This is the base and both end panels of an instrument box, which also earths its sockets and circuit board. Places are from the middle of its underside: x across, z up. The front panel takes M16 sockets at (-78, 66) and (-78, 35), an M12 socket at (46, 42), a 19 x 12.7 mm rocker switch at (48, 66), a 5 mm lamp at (6, 72), and a guard held from behind by M3 screws at (-22, 11) and (-22, 75). The rear panel takes an M12 socket at (37, 42). On the floor go a board on four M3 standoffs, 120 x 66 mm apart, and four M4 deck bolts, 160 x 70 mm apart. A cover, 197 mm wide and 83.5 mm high inside, is screwed on at each side with M3 at z = 11, 35 mm either side of the middle. Panels stand 118 mm apart over their faces. Ten a year, indoors.

One sheet can be floor, panels and earth at once, so I cut and bend it from 1.5 mm 5052 aluminium and leave it unpainted. Sockets and standoffs then earth by contact.

The panels fold up first, then a lip on each side between them. The lips are 18 mm high and 96 mm long, shorter than the floor, with 2 mm reliefs so that neither bend tears the other. They carry pressed-in nuts for the cover's screws, as there is no room for loose nuts once the box is shut.

The width is 196.6 mm, which leaves the cover 0.2 mm a side. The panels are 83.5 mm high and carry its top. Their upper corners are rounded to 2 mm to clear its bends.

The guard's screws go in from inside, where a full-length driver wouldn't fit. Two 7 mm holes in the rear panel, in line with them, let it through.

The part in build123d (millimetres):

```python
"""Box chassis. Floor with front and rear panels, and a lip on each side for the cover's screws."""

from build123d import *

CLEAR = {3: 3.4, 4: 4.5, 5: 5.5, 6: 6.6}
SHEET_T = 1.5
SHEET_R = 1.5
BOX_W = 200
BOX_L = 118
BOX_H = 85
COVER_PLAY = 0.2
BOX_LIP, BOX_LIP_L, RELIEF, COVER_SCREWS, COVER_SCREW_Z = 18, 96, 2, 70, 11
BOX_BOLTS, PANEL_R = (160, 70), 2
HEAD_SOCKETS, HOST_SOCKET = ((-78, 66), (-78, 35)), (46, 42)
SUPPLY_SOCKET = (37, 42)  # on the rear panel
ROCKER_AT, ROCKER_HOLE, LAMP_AT, LAMP_HOLE = (48, 66), (19.2, 12.9), (6, 72), 5.1
GUARD_X = -22
GUARD_Z = 43
GUARD_SPAN = 64
DRIVER_HOLE = 7  # in the rear panel, in line with each of the guard's screws
BOARD_HOLES = (120, 66)
CLINCH_HOLE = 4.2
CHASSIS_W, CHASSIS_H = BOX_W - 2 * (SHEET_T + COVER_PLAY), BOX_H - SHEET_T


def corners(pitch, centre=(0, 0)):
    """Four places on a rectangle."""
    return [(centre[0] + i * pitch[0] / 2, centre[1] + j * pitch[1] / 2) for i, j in ((-1, -1), (1, -1), (1, 1), (-1, 1))]


def pair(pitch, centre):
    """Two places in a row along x."""
    return [(centre[0] + i * pitch / 2, centre[1]) for i in (-1, 1)]


GUARD_HOLES = [(GUARD_X, GUARD_Z + i * GUARD_SPAN / 2) for i in (-1, 1)]


def folded(points, t, r=SHEET_R):
    """Section of a folded sheet whose middle runs through the points."""
    with BuildSketch() as section:
        with BuildLine():
            FilletPolyline(*points, radius=r + t / 2)
        trace(line_width=t)
    return section.sketch


FRONT_HOLES = [*[(p, 16.2) for p in HEAD_SOCKETS], (HOST_SOCKET, 12.2), (LAMP_AT, LAMP_HOLE), *[(p, CLEAR[3]) for p in GUARD_HOLES]]
REAR_HOLES = [(SUPPLY_SOCKET, 12.2), *[(p, DRIVER_HOLE) for p in GUARD_HOLES]]
NOTCH_X = CHASSIS_W / 2 - SHEET_T - SHEET_R - RELIEF

x, y, z = (CHASSIS_W - SHEET_T) / 2, (BOX_L - SHEET_T) / 2, SHEET_T / 2
with BuildPart() as chassis:
    extrude(Plane.YZ * folded([(-y, CHASSIS_H), (-y, z), (y, z), (y, CHASSIS_H)], SHEET_T), amount=CHASSIS_W / 2, both=True)
    fillet(chassis.edges().filter_by(Axis.Y).group_by(Axis.Z)[-1], PANEL_R)
    with GridLocations(2 * NOTCH_X + 10, 0, 2, 1):
        Box(10, BOX_LIP_L + 2 * RELIEF, 10, mode=Mode.SUBTRACT)
    extrude(Plane.XZ * folded([(-x, BOX_LIP), (-x, z), (x, z), (x, BOX_LIP)], SHEET_T), amount=BOX_LIP_L / 2, both=True)
    for holes, side in ((FRONT_HOLES, 1), (REAR_HOLES, -1)):
        with BuildSketch(Plane.XZ.offset(side * y)):
            for at, d in holes:
                with Locations(at):
                    Circle(d / 2)
            if side > 0:
                with Locations(ROCKER_AT):
                    Rectangle(*ROCKER_HOLE)
        extrude(amount=SHEET_T, both=True, mode=Mode.SUBTRACT)
    with Locations(Plane.YZ), Locations(*pair(COVER_SCREWS, (0, COVER_SCREW_Z))):
        Hole(CLINCH_HOLE / 2)
    with Locations(*corners(BOX_BOLTS)):
        Hole(CLEAR[4] / 2)
    with Locations(*corners(BOARD_HOLES)):
        Hole(CLINCH_HOLE / 2)

result = chassis.part
```
